Base of a window cleaning robot; it carries the working units and leads suction from two discs to a fan. 30,000 a year. Datum: fan axis x = y = 0, glass z = 0, mm.

- Disc shafts: x = ±75, bearings 8 x 16 x 5 from z = 16 up, 33 N upward each. Felt rings, 97 to 103 across, under z = 16.
- Drives, point-symmetric: worm axis z = 32.5, 31.6 from the shaft, 16.5° off x; motor 27.7 across, 26 to 64 along it from the shaft; its plate, 25 wide and 26 high, at 24.5 to 26; thrust bearing 10 x 4 at -19 to -15, 71 N. Covers join at z = 32.5.
- Fan unit: seats z = 28 at (±35.6, ±23.1); under it a 2 mm foam gasket, squeezed to 1.4 on the duct's wall.
- Shell: seam z = 31; lobes R70.5 at x = ±74, waist ±64; screws (±112, ±44), (66, 58.5), (-66, -58.5) at z = 44.
- Main board z = 45: (-113.5, 15.5), (-114.5, -12.8), (-85.7, -40.1); pin holes 2.2 across at (-112.5, -24), (-116, 23). Its pressure sensor reads the suction at the -x disc through a tube 5 across, z = 32.5 to 40.5, at (-103.8, -29.9).
- Sprayer board z = 26: (-5, 50.5), (43, 50.5).
- Tank feet z = 19.5: (-18, -49), (-45, -52).
- Battery 52 x 57 at (74, 4.5).
- Rope 3 mm, +x end, z = 23.5, 570 N.
- Supply lead, +x end: grommet's neck 5.6 wide, from z = 28.5 up, in a wall at x = 127.8 to 130; its wires are held at (116, -22), z = 44.

So many units need fixed positions that one ABS moulding carries them all, with a 2.2 mm floor. The lower gearbox halves are part of it, so the tool sets the distance from worm to shaft.

Each disc bearing is pressed in from below, with 0.08 mm of interference, against a shoulder for its outer ring. Suction pushes it onto that shoulder. Five ribs tie the 20 mm boss to the gearbox wall.

A walled duct, 83 x 36 mm, runs between the discs and opens through the floor over each. Slots under the motors let cooling air out.

For the rope there is a 3.6 mm hole through a block about 7 mm thick. A washer behind it spreads 570 N over 28 mm², 20 MPa. Two 2 mm cheeks run on toward the gearbox, so the outer wall doesn't take the pull alone. Only this hole needs a side slide; everything else draws along z.

The model, in CadQuery:

```python
"""Chassis."""

import math
import cadquery as cq

DISC_X = 75
LOBE_X = 74
LOBE_R = 70.5
WAIST = 64
Z_BASE = 16
Z_RIM = 22
Z_SEAM = 31
NOTCH_X, NOTCH_W = 130, 16
ROPE_Z = 23.5
ROPE_HOLE = 3.6
GROMMET_NECK = 5.6
Z_GROMMET = 28.5
WALL, COVER, RIB = 2.2, 1.8, 1.6
SIDE_DRAFT, DRAFT, RIB_DRAFT = 1.5, 1, 0.6
LIP_H, LIP_INSET, PLAY, FIT, WIDE_PLAY = 1.8, 1.2, 0.1, 0.2, 0.3
Z_FLOOR = Z_BASE + WALL
BOSS_D, PILOT_D, CLEAR_D = 6, 2.3, 3.2  # for 2.9 tapping screws
SMALL_BOSS_D, SMALL_PILOT_D, SMALL_CLEAR_D = 4.8, 1.7, 2.5  # for 2.2 tapping screws
SPIGOT_D = 4.6
SPIGOT_H = 1.2
Z_TOWER, TOWER_D, TOWER_BORE = 44, 10, 6.4
TOWERS = [(112, 44), (112, -44), (-112, 44), (-112, -44), (66, 58.5), (-66, -58.5)]
ANCHOR_X, ANCHOR_W, Z_ANCHOR, CHEEK, KEEL_X, Z_KEEL = 137, 8.6, 29, 2, 105.5, 26
COMB_GAP = 1.6
FORK, Z_FORK = (116, -22), 48
FELT_R0 = 48.5
FELT_R1 = 51.5
MODULE = 0.7
TEETH = 80
WORM_PITCH_D = 7
WORM_ENDS = (-20.7, 11)
LEAD_ANGLE = math.degrees(math.asin(MODULE / WORM_PITCH_D))
GEAR_PITCH_R = MODULE * TEETH / 2 / math.cos(math.radians(LEAD_ANGLE))
CENTRES = GEAR_PITCH_R + WORM_PITCH_D / 2
SPLAY = 16.5
Z_AXIS = 32.5
GEAR_ROOM_R = 30
MOTOR_X = 26
MOTOR_D = 27.7
MOTOR_L = 38
MOTOR_PILOT = 10
MOTOR_HOLES = 16
PLATE_T, PLATE_W, PLATE_H = 1.5, 25, 26
THRUST_X = -15
THRUST_D = 10
THRUST_W = 4
SADDLE_X = 50
NIP = 0.03
BAY = MOTOR_D / 2 - NIP + COVER
VENT_X, VENT_STEP, VENTS, VENT_L, VENT_W = 60.5, 4.8, 3, 15, 2.5
SEAT_PRESS = 0.08
Z_LOWER = Z_BASE
BEARING_W = 5
LOWER_D = 16
OUTER_RING = 1.1
Z_DECK = 45
DUCT_L = 83
DUCT_W = 36
DUCT_CORNER = 5
Z_DUCT = 28
DUCT_GASKET = 2
FAN_LUGS = [(i * 35.6, j * 23.1) for i in (1, -1) for j in (1, -1)]
TANK_FEET = [(-18, -49), (-45, -52)]
Z_TANK_SCREW = 17.9
Z_FOOT = 19.5
SPONGE_D = 12
Z_SPRAY = 26
SPRAY_SCREWS = [(-5, 50.5), (43, 50.5)]
POST_R, POST_ANGLES, TAP_ANGLE = 41.5, (158, 198, 255), 226
CHIMNEY_D, Z_CHIMNEY, TUBE_BORE, TUBE_D, TUBE_L = 8, 40.5, 3, 5, 8
MAIN_PINS, PIN_D, Z_PIN = [(-112.5, -24), (-116, 23)], 2, 53  # they find the main board before its sensor meets the tube
SOUND_R, SOUND_STEP, SOUND_D = 58.5, 5, 3
BATTERY = (52, 57, 14.5)
BATTERY_AT = (74, 4.5)
Z_CORNER = 56.5


def tan(degrees):
    return math.tan(math.radians(degrees))


def polar(r, degrees, centre=(0, 0)):
    return (centre[0] + r * math.cos(math.radians(degrees)), centre[1] + r * math.sin(math.radians(degrees)))


DRIVES = [cq.Location((-DISC_X, 0, 0), (0, 0, SPLAY)), cq.Location((DISC_X, 0, 0), (0, 0, 180 + SPLAY))]
LUG_ANGLES, LUG_XS = (197, 305), (34, -6)
COVER_LUGS = [(LUG_XS[0], CENTRES + 20.2), (LUG_XS[1], CENTRES + 17.4), *(polar(GEAR_ROOM_R + 6.2, a) for a in LUG_ANGLES)]
LUG_ROOTS = [(LUG_XS[0], CENTRES + BAY - 1), (LUG_XS[1], CENTRES + 11), *(polar(GEAR_ROOM_R, a) for a in LUG_ANGLES)]
MAIN_POSTS = [polar(POST_R, a, (-DISC_X, 0)) for a in POST_ANGLES]
VACUUM_TAP = polar(POST_R, TAP_ANGLE, (-DISC_X, 0))


def oblong(x0, x1, y0, y1, z0, z1, angle=0, r=0):
    """A block, true at z0, drawn to z1 and narrowing by the angle on its way; r rounds its upright edges."""
    sections = []
    for z, inset in ((z0, 0), (z1, abs(z1 - z0) * tan(angle))):
        section = cq.Sketch().rect(x1 - x0 - 2 * inset, y1 - y0 - 2 * inset)
        if r:
            section = section.vertices().fillet(r - inset)
        sections.append(section.reset().moved(cq.Location(((x0 + x1) / 2, (y0 + y1) / 2, z))))
    return cq.Workplane().placeSketch(*sections).loft(ruled=True)


def strip(a, b, width, z0, z1, angle):
    """A round-ended strip from point a to point b, true at z0 and narrowing by the angle toward z1."""
    length, turn = math.dist(a, b), math.degrees(math.atan2(b[1] - a[1], b[0] - a[0]))
    far = width - 2 * abs(z1 - z0) * tan(angle)
    return (
        cq.Workplane(origin=((a[0] + b[0]) / 2, (a[1] + b[1]) / 2, z0))
        .slot2D(length + width, width, turn)
        .workplane(offset=z1 - z0)
        .slot2D(length + far, far, turn)
        .loft(ruled=True)
    )


def pegs(spots, root, tip, d, angle=RIB_DRAFT):
    """Round bosses or cored holes, d across at the tip and wider toward the root."""
    height = abs(tip - root)
    way = cq.Vector(0, 0, math.copysign(1, tip - root))
    cones = [cq.Solid.makeCone(d / 2 + height * tan(angle), d / 2, height, cq.Vector(x, y, root), way) for x, y in spots]
    return cq.Workplane(obj=cq.Compound.makeCompound(cones))


def holes(spots, z0, z1, d):
    return cq.Workplane(origin=(0, 0, z0)).pushPoints(spots).circle(d / 2).extrude(z1 - z0)


def plan(inset, z):
    """The figure of eight: two lobes and two hollow arcs that touch them."""
    r, w = LOBE_R - inset, WAIST - inset
    hollow = (LOBE_X**2 + w * w - r * r) / (2 * (r - w))
    x, y = LOBE_X * hollow / (r + hollow), (w + hollow) * r / (r + hollow)
    return (
        cq.Workplane(origin=(0, 0, z))
        .moveTo(-x, y)
        .threePointArc((0, w), (x, y))
        .threePointArc((LOBE_X + r, 0), (x, -y))
        .threePointArc((0, -w), (-x, -y))
        .threePointArc((-LOBE_X - r, 0), (-x, y))
        .close()
    )


def tub(inset, bottom, bevel):
    """The drafted figure of eight with a bevel around its bottom."""
    height, rise = Z_SEAM - bottom, bevel * math.cos(math.radians(SIDE_DRAFT))
    sections = [
        plan(inset, Z_SEAM),
        plan(inset + (height - rise) * tan(SIDE_DRAFT), bottom + rise),
        plan(inset + height * tan(SIDE_DRAFT) + bevel, bottom),
    ]
    return cq.Workplane(obj=cq.Solid.makeLoft([s.val() for s in sections], True))


def notch(grow, angle):
    return oblong(NOTCH_X - grow, NOTCH_X + 30, -NOTCH_W / 2 - grow, NOTCH_W / 2 + grow, Z_SEAM, Z_FLOOR, angle, 1.5 + grow)


def battery_room(grow, z0, z1, angle):
    (x, y), dx, dy = BATTERY_AT, BATTERY[0] / 2 + grow, BATTERY[1] / 2 + grow
    return oblong(x - dx, x + dx, y - dy, y + dy, z0, z1, angle)


def pedestal(grow, z0, z1, angle):
    """The room of the thrust bearing and its clip, or with grow its outside."""
    return oblong(WORM_ENDS[0] - 0.4 - grow, THRUST_X + grow, CENTRES - THRUST_D / 2 - grow, CENTRES + THRUST_D / 2 + grow, z0, z1, angle)


def pedestal_core():
    """Hollows the thrust bearing's pedestal from below."""
    top = Z_AXIS - THRUST_D / 2 - COVER
    return pedestal(0, Z_BASE, top, DRAFT).cut(pegs([(0, 0)], top, Z_BASE, 2 * (GEAR_ROOM_R + RIB), DRAFT))


def gearbox(grow, angle):
    """The room of worm and wheel, or with grow its outside, from the worm's axis down to the floor."""
    bulkhead_x = MOTOR_X - PLATE_T - PLAY - RIB
    room = pegs([(0, 0)], Z_FLOOR, Z_AXIS, 2 * (GEAR_ROOM_R + grow), -angle)
    room = room.union(oblong(THRUST_X + RIB - grow, bulkhead_x + grow, 10, CENTRES + 11.3 + grow, Z_AXIS, Z_FLOOR, angle))
    if grow:
        room = room.union(oblong(bulkhead_x, MOTOR_X + PLAY + RIB, CENTRES - BAY, CENTRES + BAY, Z_AXIS, Z_FLOOR, angle))
        room = room.union(pedestal(grow, Z_AXIS, Z_FLOOR, angle))
    return room


def thrust_bore():
    """Clears the worm's hub and its clip, and leaves a shoulder on each side of the bearing's outer ring."""
    r, near, far = THRUST_D / 2 - OUTER_RING, -THRUST_X - RIB - 1, 0.4 - WORM_ENDS[0]
    return (
        cq.Workplane(origin=(0, CENTRES, Z_AXIS))
        .polyline([(-near, 0), (-near, r), (0.1 - far, r), (-far, 0)])
        .close()
        .revolve(360, (0, 0), (1, 0))
    )


def across(x):
    """The plane across the worm's axis at x."""
    return cq.Workplane("YZ", origin=(x, CENTRES, Z_AXIS))


def motor_seats(bed):
    """Cuts the slot of the motor plate, the cradle of the can and the pocket of the thrust bearing below the worm's axis."""
    slot = oblong(
        MOTOR_X - PLATE_T - 0.05, MOTOR_X + 0.05, CENTRES - PLATE_W / 2 - 0.05, CENTRES + PLATE_W / 2 + 0.05,
        Z_AXIS - PLATE_H / 2 - FIT, Z_AXIS, -RIB_DRAFT,
    )
    return (
        bed.cut(slot)
        .cut(across(MOTOR_X - PLATE_T - 2.5).slot2D(MOTOR_HOLES + 6, MOTOR_PILOT + 0.6).extrude(3))
        .cut(across(MOTOR_X - 0.5).circle(BAY - COVER).extrude(MOTOR_L))
        .cut(across(THRUST_X + NIP).circle(THRUST_D / 2 - NIP).extrude(-THRUST_W - 2 * NIP))
        .cut(thrust_bore())
    )


def gearbox_bed():
    """The lower half of a gearbox, which stands on the chassis's floor."""
    room = gearbox(0, RIB_DRAFT)
    bed = gearbox(RIB, -RIB_DRAFT).cut(room)
    bed = bed.union(oblong(SADDLE_X, SADDLE_X + RIB, CENTRES - BAY, CENTRES + BAY, Z_AXIS, Z_FLOOR, -RIB_DRAFT))
    bed = motor_seats(bed)
    bed = bed.union(pegs([(0, 0)], Z_FLOOR, Z_LOWER + BEARING_W + RIB, LOWER_D + 4))
    spoke = oblong(LOWER_D / 2 + 1, GEAR_ROOM_R + 0.5, -RIB / 2, RIB / 2, Z_FLOOR, Z_LOWER + BEARING_W + RIB, RIB_DRAFT)
    for k in range(5):
        bed = bed.union(spoke.rotate((0, 0, 0), (0, 0, 1), 18 + 36 + 72 * k))
    bed = bed.union(pegs(COVER_LUGS, Z_FLOOR, Z_AXIS, BOSS_D))
    for root, lug in zip(LUG_ROOTS[1:], COVER_LUGS[1:]):
        bed = bed.union(strip(root, lug, 3.6, Z_AXIS, Z_FLOOR, -RIB_DRAFT).cut(room))
    bed = bed.union(pegs(COVER_LUGS, Z_AXIS, Z_AXIS + SPIGOT_H, SPIGOT_D - 0.2, 5))
    return bed.cut(pegs(COVER_LUGS, Z_AXIS + SPIGOT_H, Z_FLOOR + 0.5, PILOT_D - 0.25))


def at_drives(part):
    return cq.Workplane(obj=cq.Compound.makeCompound([s.moved(at) for at in DRIVES for s in part.vals()]))


def duct(grow, z0, z1, angle=0):
    x, y = DUCT_L / 2 + grow, DUCT_W / 2 + grow
    return oblong(-x, x, -y, y, z0, z1, angle, DUCT_CORNER + grow)


def keels():
    """The anchor's cheeks run on inside, and fall toward the gearbox."""
    wall = NOTCH_X - WALL
    run, rise = wall - KEEL_X, Z_SEAM - 1 - Z_KEEL
    above = (
        cq.Workplane("XZ")
        .polyline([(KEEL_X - run, Z_KEEL - rise), (wall + run, Z_SEAM - 1 + rise), (KEEL_X - run, Z_SEAM - 1 + rise)])
        .close()
        .extrude(10, both=True)
    )
    near, far = ANCHOR_W / 2, ANCHOR_W / 2 + CHEEK
    left = oblong(KEEL_X, wall + 1, near, far, Z_SEAM, Z_FLOOR, -RIB_DRAFT)
    right = oblong(KEEL_X, wall + 1, -far, -near, Z_SEAM, Z_FLOOR, -RIB_DRAFT)
    return left.union(right).cut(above)


def bearing_seat(d, mouth):
    """The seat of a bearing that is pressed in upward: a lead-in, a straight land, and a shoulder for its outer ring."""
    r, floor = (d - SEAT_PRESS) / 2, mouth + BEARING_W
    return (
        cq.Workplane("XZ")
        .polyline([
            (0, mouth), (r + 0.4, mouth), (r + 0.06, mouth + 0.5), (r, mouth + BEARING_W - 3), (r, floor),
            (d / 2 - OUTER_RING, floor), (d / 2 - OUTER_RING - 0.05, floor + RIB), (0, floor + RIB),
        ])
        .close()
        .revolve(360, (0, 0), (0, 1))
    )


discs = [(-DISC_X, 0), (DISC_X, 0)]
skin = tub(1, Z_BASE + 1, Z_RIM - Z_BASE - 0.6)
duct_top = Z_DUCT - 0.7 * DUCT_GASKET

body = tub(0, Z_BASE, Z_RIM - Z_BASE).cut(tub(WALL, Z_FLOOR, Z_RIM - Z_BASE - 1.3))
lip = plan(LIP_INSET, Z_SEAM).extrude(LIP_H).cut(plan(WALL, Z_SEAM).extrude(LIP_H))
lip = lip.cut(oblong(-SPONGE_D / 2, SPONGE_D / 2, -WAIST, -WAIST + 2 * WALL, Z_SEAM, Z_SEAM + LIP_H))
body = body.union(lip)

# The rope's anchor under the cord notch, with a bell mouth; the grommet's slot and a fork for its lead
body = body.union(notch(WALL, -DRAFT).cut(notch(0, DRAFT)).intersect(skin))
anchor = oblong(NOTCH_X - 1, NOTCH_X + 30, -ANCHOR_W / 2 - CHEEK, ANCHOR_W / 2 + CHEEK, Z_SEAM, Z_FLOOR, -RIB_DRAFT)
body = body.union(anchor.intersect(skin))
# The well of the rope's knot, and the room over the block that the knot pulls on
well = oblong(NOTCH_X, ANCHOR_X, -ANCHOR_W / 2, ANCHOR_W / 2, Z_SEAM, Z_FLOOR + 1, RIB_DRAFT, 0.8)
well = well.faces("<Z").edges().fillet(0.6)
over = oblong(ANCHOR_X - 2, NOTCH_X + 30, -ANCHOR_W / 2, ANCHOR_W / 2, Z_SEAM, Z_ANCHOR, RIB_DRAFT)
over = over.intersect(pegs([(LOBE_X, 0)], Z_ANCHOR, Z_SEAM, 2 * (LOBE_R - WALL), -RIB_DRAFT))
body = body.cut(well).cut(over).union(keels())
mouth = cq.Vector(LOBE_X + LOBE_R, 0, ROPE_Z)
rope = cq.Workplane("YZ", origin=mouth.toTuple()).circle(ROPE_HOLE / 2).extrude(-(LOBE_X + LOBE_R - ANCHOR_X + 1))
bell = cq.Solid.makeCone(ROPE_HOLE / 2 + 1, ROPE_HOLE / 2 - 0.1, 2.8, mouth, cq.Vector(-1, 0, 0))
body = body.cut(rope).cut(cq.Workplane(obj=bell))
body = body.cut(oblong(NOTCH_X - WALL - 1, NOTCH_X + 1, -GROMMET_NECK / 2, GROMMET_NECK / 2, Z_GROMMET, Z_SEAM))
fork = oblong(-COMB_GAP / 2 - 1.5, COMB_GAP / 2 + 1.5, -RIB / 2, RIB / 2, Z_FORK, Z_FLOOR, -RIB_DRAFT)
fork = fork.cut(oblong(-COMB_GAP / 2, COMB_GAP / 2, -RIB, RIB, Z_FORK - 7, Z_FORK, -RIB_DRAFT))
body = body.union(fork.translate((*FORK, 0)))

# Gearbox beds, bearing seats and the grooves of the felt seals
body = body.union(at_drives(gearbox_bed()))
for r0, r1 in ((FELT_R0 - 1.4, FELT_R0 - 0.2), (FELT_R1 + 0.2, FELT_R1 + 1.4)):
    body = body.union(cq.Workplane(origin=(0, 0, Z_BASE)).pushPoints(discs).circle(r1).circle(r0).extrude(-1.2))
body = body.cut(at_drives(bearing_seat(LOWER_D, Z_LOWER))).cut(at_drives(pedestal_core()))

# Part of the fan's air leaves past the drive motors and cools them
vents = (
    cq.Workplane(origin=(VENT_X, CENTRES, Z_BASE))
    .rarray(VENT_STEP, 1, VENTS, 1)
    .slot2D(VENT_L, VENT_W, 90)
    .extrude(WALL)
)
body = body.cut(at_drives(vents))

# Two corners that the battery is laid into
pack_x0, pack_x1 = BATTERY_AT[0] - BATTERY[0] / 2, BATTERY_AT[0] + BATTERY[0] / 2
pack_y1 = BATTERY_AT[1] + BATTERY[1] / 2
edge = WIDE_PLAY + RIB
corners = (
    oblong(pack_x0 - edge, pack_x0 + 7, pack_y1 - 4.5, pack_y1 + edge, Z_CORNER, Z_FLOOR, -RIB_DRAFT)
    .union(oblong(pack_x1 - 7, pack_x1 + edge, pack_y1 - 4.5, pack_y1 + edge, Z_CORNER, Z_FLOOR, -RIB_DRAFT))
    .cut(battery_room(WIDE_PLAY, Z_CORNER, Z_FLOOR, RIB_DRAFT))
    .cut(battery_room(WIDE_PLAY - PLAY, Z_CORNER - 1.7, Z_CORNER + 0.1, -28))
)
body = body.union(corners)

# Duct with a port over each wheel, and the fan's bosses
body = body.union(duct(0, duct_top, Z_FLOOR, -RIB_DRAFT).cut(duct(-RIB, duct_top, Z_FLOOR, RIB_DRAFT)))
for disc in discs:
    body = body.cut(duct(-RIB - 0.6, Z_BASE, Z_FLOOR).intersect(holes([disc], Z_BASE, Z_FLOOR, 2 * (FELT_R0 - 2))))
body = (
    body.union(pegs(FAN_LUGS, Z_FLOOR, Z_DUCT, BOSS_D))
    .union(pegs(FAN_LUGS, Z_DUCT, Z_DUCT + SPIGOT_H, SPIGOT_D - 0.2, 5))
    .cut(pegs(FAN_LUGS, Z_DUCT + SPIGOT_H, Z_FLOOR, PILOT_D - 0.2))
)

# Towers for the shell's screws
body = (
    body.union(pegs(TOWERS, Z_FLOOR, Z_TOWER, TOWER_D))
    .cut(pegs(TOWERS, Z_BASE, Z_TOWER - 2, TOWER_BORE))
    .cut(holes(TOWERS, Z_TOWER - 2, Z_TOWER, CLEAR_D))
)

# Posts and pins of the boards, the chimney that holds the pressure tube, seats of the tank, sound holes and exhaust slots
body = (
    body.union(pegs(MAIN_POSTS, Z_FLOOR, Z_DECK, 6.2))
    .cut(pegs(MAIN_POSTS, Z_BASE, Z_DECK - 8, 3.2))
    .cut(pegs(MAIN_POSTS, Z_DECK, Z_DECK - 6.5, SMALL_PILOT_D - 0.1))
    .union(pegs(SPRAY_SCREWS, Z_FLOOR, Z_SPRAY, SMALL_BOSS_D))
    .cut(pegs(SPRAY_SCREWS, Z_SPRAY, Z_FLOOR + 0.5, SMALL_PILOT_D - 0.1))
    .union(pegs(MAIN_PINS, Z_FLOOR, Z_DECK - FIT, 3.2))
    .union(pegs(MAIN_PINS, Z_DECK - FIT, Z_PIN - 1.2, PIN_D - 0.15))
    .union(pegs(MAIN_PINS, Z_PIN - 1.2, Z_PIN, PIN_D - 1.05, 20))
    .union(pegs([VACUUM_TAP], Z_FLOOR, Z_CHIMNEY, CHIMNEY_D))
    .cut(pegs([VACUUM_TAP], Z_BASE, Z_CHIMNEY - TUBE_L - RIB, TUBE_D - 0.6))
    .cut(holes([VACUUM_TAP], Z_BASE, Z_CHIMNEY, TUBE_BORE))
    .cut(pegs([VACUUM_TAP], Z_CHIMNEY, Z_CHIMNEY - TUBE_L, TUBE_D - 0.3))
    .cut(pegs([VACUUM_TAP], Z_CHIMNEY, Z_CHIMNEY - 0.6, TUBE_D - 0.3, 40))
    .union(pegs(TANK_FEET, Z_FLOOR, Z_FOOT + 1.5, SMALL_BOSS_D + 3.2))
    .cut(pegs(TANK_FEET, Z_FOOT + 1.5, Z_FOOT, SMALL_BOSS_D + 2 * FIT, 5))
    .cut(pegs(TANK_FEET, Z_BASE, Z_TANK_SCREW, SMALL_BOSS_D))
    .cut(holes(TANK_FEET, Z_TANK_SCREW, Z_FOOT, SMALL_CLEAR_D))
    .cut(holes([polar(SOUND_R, 180 + SOUND_STEP * k, discs[0]) for k in range(-3, 4)], Z_BASE, Z_FLOOR, SOUND_D))
    .cut(cq.Workplane(origin=(17, 49, Z_BASE)).rarray(5, 1, 7, 1).slot2D(14, VENT_W, 90).extrude(WALL))
)

result = body
```
